A capped lens unit stands upright in an oval, felt-lined case that is longer than it is. Fill the gap at each end, so that the unit drops in easily and then slides no more than 2 mm lengthways.

Measure from the middle of the case and from the lined floor. The unit is 105 mm long and 65 mm tall, and its ends are half round, 30 mm in radius. The room's end wall is 58.5 mm from the middle, curved to 31 mm radius. Under the wall felt, hard lumps begin 6.5 mm either side of the end's centreline, at heights of 5 to 12 mm and 35 to 42 mm.

The unit weighs 400 g; when the case is shaken on its end, allow 20 N. Nothing here may mark the lens caps. Two go in each case, so 10,000 a year.

Firm foam takes the 20 N without marking a cap, and a wedge both guides and holds. Over the lowest 12 mm the face is upright and 53 mm from the case's middle. With one at each end, the 105 mm unit has 1 mm of play. At that level the wedge is 5.5 mm thick.

Above this, the face slopes back at about 10 degrees to a 0.3 mm tip at 40 mm, so a unit lowered a little off centre slides into place. The upright land is 12 x 12 mm: 20 / 144 = 0.14 N/mm² once the foam has taken the curve of the unit's end.

A width of 12 mm passes between the lumps under the felt. The section is the same all through, so the rests are sawn as short lengths from one foam strip. The flat back presses into the curved felt at its corners.

The part in OpenSCAD (millimetres):

```openscad
// Lens rest. x = 0 is the centre of the case's half-round end, 27.5 mm from the middle of the case; z = 0 is the lined floor.

$fn = 96;

SPAN = 55;
RADIUS = 35;
// the lens unit between the rests; the lined room is 66.5 high and 61 wide at its mouth
LENS_L = 105;
LENS_PLAY = 1;
HIDE = 1.5;
CARD = 1;
THICK_FELT = 1.5;
// upright for REST_LAND, then a ramp of 10 degrees
REST_W = 12;
REST_LAND = 12;
REST_H = 40;
REST_TIP = 0.3;
CORE_R = RADIUS - HIDE;
BORE_R = CORE_R - CARD;
ROOM_R = BORE_R - THICK_FELT;

module rest_section() {
    face = (LENS_L + LENS_PLAY - SPAN) / 2;
    polygon([
        [face, 0],
        [ROOM_R, 0],
        [ROOM_R, REST_H],
        [ROOM_R - REST_TIP, REST_H],
        [face, REST_LAND]
    ]);
}

rotate([90, 0, 0])
    linear_extrude(height = REST_W, center = true)
        rest_section();
```
